The lower plate is the floor of a quadcopter's body and the upper half of the clamp on its arms. Axes: x left, y aft, origin midway between the rotors.

- Standoffs, M3, 6 mm across: (±15.7, -85.5), (±12, ±36), (±9.5, 98). The bolts of the four at y ±36 come up through the arms and are each arm's first bolt.
- Arm bolts from below at (±18.6, ±27). They need threads in this plate.
- Circuit boards: M3 on a 30.5 mm square about the origin; keep a spare 20 mm square for M2.
- Video transmitter: M2 on a 20 mm square about (0, 66). Keep two spare M3 holes at (±15.25, 81.25).
- Two camera plates, 2.5 mm thick, at x ±10.75, with tabs at y -96 to -90.2 and -74.1 to -67.3.
- A capacitor on the middle line, tied down at y 45.

Each pair of arms lifts with 60 N at y ±122.5. A second plate, 7 mm below, shares the bending. Outdoors, dry; 20,000 a year.

Bending between the front and rear arms decides the thickness. If this plate takes half, it sees 30 N x 112 mm where a window and two M2 holes lie side by side. There 21.5 mm of width is left, and at 3 mm thick that gives about 105 MPa, well inside what 7075-T6 bears.

Aluminium also lets me set self-clinching nuts for the arm bolts. 7075-T6 is too hard for the ordinary steel ones, so they must be the hardened kind made for hard sheet, pressed in after anodising. The centres of their 4.2 mm holes keep about 5 mm to the edge, so the plate is widest there and narrows between the fixings.

At 20,000 a year a stamping die pays, followed by tumbling and black anodising. The 2.4 mm holes are smaller than the sheet is thick, so their punches must be well guided.

Two windows of 11 x 20 mm save weight under the boards, with a 5 mm bar between them. The camera plates' slots have 0.25 mm of play, and two slots take the capacitor's tie.

The part in FreeCAD (millimetres):

```python
"""Lower plate."""

import math
import FreeCAD as App
import Part
from FreeCAD import Vector

M2_CLEAR, M3_CLEAR, PRESS_NUT_HOLE = 2.4, 3.2, 4.2
LOWER_T = 3
CHEEK_T = 2.5
NOSE_POST, MID_POST, TAIL_POST = (15.7, -85.5), (12, 36), (9.5, 98)
ARM_BOLT = (18.6, 27)  # the second bolt of each arm
STACK, SMALL_STACK = 30.5, 20  # standard board patterns
VTX_Y, VTX_HOLES = 66, 20
LOWER_EDGE = [(5.5, -97.5, 3), (11.3, -101, 3), (15.5, -96, 5), (20.8, -85.5, 7), (16.3, -78.5, 3), (17.9, -44, 5), (25, -29, 5), (20.3, -18.5, 4), (20.3, -11.5, 2), (17, -8.5, 2),
              (17, 8.5, 2), (20.3, 11.5, 2), (20.3, 18.5, 4), (25, 29, 5), (18.5, 42.5, 4), (18.5, 51.5, 3), (14.3, 58, 4), (13.6, 76, 3), (19.5, 79, 2), (19.5, 84, 2), (14.3, 88.5, 3),
              (13.5, 104, 3), (8, 105, 2), (4.7, 102.3, 3)]
LOWER_PORT, LOWER_SLOT = (-48, 8), (-68, 17, 6)  # y, diameter; y, length, width
TIE_SLOT = (5.7, 45, 5, 2.5)  # x, y, length, width, for the capacitor's tie
LOWER_WINDOWS = (11, 20, 2)
WINDOW_BAR = 5
WINDOW_R = 3
CAMERA_GAP = 19
FOOT_TABS = ((-96, -90.2), (-74.1, -67.3))
TAB_PLAY = 0.25
TAB_CORNER = 0.4


def outline(corners):
    """A polygon whose corners (x, y, radius) are rounded."""
    arcs = []
    for i, (x, y, radius) in enumerate(corners):
        corner = Vector(x, y, 0)
        before = (Vector(*corners[i - 1][:2], 0) - corner).normalize()
        after = (Vector(*corners[(i + 1) % len(corners)][:2], 0) - corner).normalize()
        half = before.getAngle(after) / 2
        setback = radius / math.tan(half)
        middle = (before + after).normalize() * (radius / math.sin(half) - radius)
        arcs.append((corner + before * setback, corner + middle, corner + after * setback))
    edges = []
    for i, arc in enumerate(arcs):
        edges.append(Part.Arc(*arc).toShape())
        edges.append(Part.LineSegment(arc[2], arcs[(i + 1) % len(arcs)][0]).toShape())
    return Part.Face(Part.Wire(edges))


def both_sides(corners):
    return corners + [(-x, y, r) for x, y, r in reversed(corners) if x]


def pair(x, y):
    return [(x, y), (-x, y)]


def four(x, y):
    return pair(x, -y) + pair(x, y)


def rounded_rectangle(x, y, width, length, radius):
    """A rounded rectangle centred on x, y."""
    w, h = width / 2, length / 2
    return outline([(x - w, y - h, radius), (x + w, y - h, radius), (x + w, y + h, radius), (x - w, y + h, radius)])


def slot(x, y, length, width):
    """A round-ended slot along y, centred on x, y."""
    r = width / 2
    h = length / 2 - r
    return Part.Face(Part.Wire([
        Part.LineSegment(Vector(x + r, y - h, 0), Vector(x + r, y + h, 0)).toShape(),
        Part.Arc(Vector(x + r, y + h, 0), Vector(x, y + h + r, 0), Vector(x - r, y + h, 0)).toShape(),
        Part.LineSegment(Vector(x - r, y + h, 0), Vector(x - r, y - h, 0)).toShape(),
        Part.Arc(Vector(x - r, y - h, 0), Vector(x, y - h - r, 0), Vector(x + r, y - h, 0)).toShape(),
    ]))


def tab_slot(x, start, end):
    """The slot for a camera plate's tab."""
    return rounded_rectangle(x, (start + end) / 2, CHEEK_T + TAB_PLAY, end - start + TAB_PLAY, TAB_CORNER)


def middle_windows(width, length, count):
    """A row of windows along a plate's middle."""
    return [rounded_rectangle(0, (i - (count - 1) / 2) * (length + WINDOW_BAR), width, length, WINDOW_R) for i in range(count)]


def holes(points, diameter):
    return [Part.makeCylinder(diameter / 2, LOWER_T, Vector(x, y, 0)) for x, y in points]


POSTS = pair(*NOSE_POST) + four(*MID_POST) + pair(*TAIL_POST)
CHEEK_X = (CAMERA_GAP + CHEEK_T) / 2
VTX_BOLTS = [(x, VTX_Y + y) for x, y in four(VTX_HOLES / 2, VTX_HOLES / 2)]

plate = outline(both_sides(LOWER_EDGE)).extrude(Vector(0, 0, LOWER_T))

openings = [tab_slot(x, *tab) for x, _ in pair(CHEEK_X, 0) for tab in FOOT_TABS]
openings.append(slot(0, *LOWER_SLOT))
openings += [slot(x, y, *TIE_SLOT[2:]) for x, y in pair(*TIE_SLOT[:2])]
openings += middle_windows(*LOWER_WINDOWS)

cutters = [face.extrude(Vector(0, 0, LOWER_T)) for face in openings]
cutters += holes([(0, LOWER_PORT[0])], LOWER_PORT[1])
cutters += holes(POSTS + four(STACK / 2, STACK / 2) + pair(STACK / 2, VTX_Y + STACK / 2), M3_CLEAR)
cutters += holes(four(*ARM_BOLT), PRESS_NUT_HOLE)
cutters += holes(four(SMALL_STACK / 2, SMALL_STACK / 2) + VTX_BOLTS, M2_CLEAR)

result = plate.cut(cutters)
Part.show(result)
```
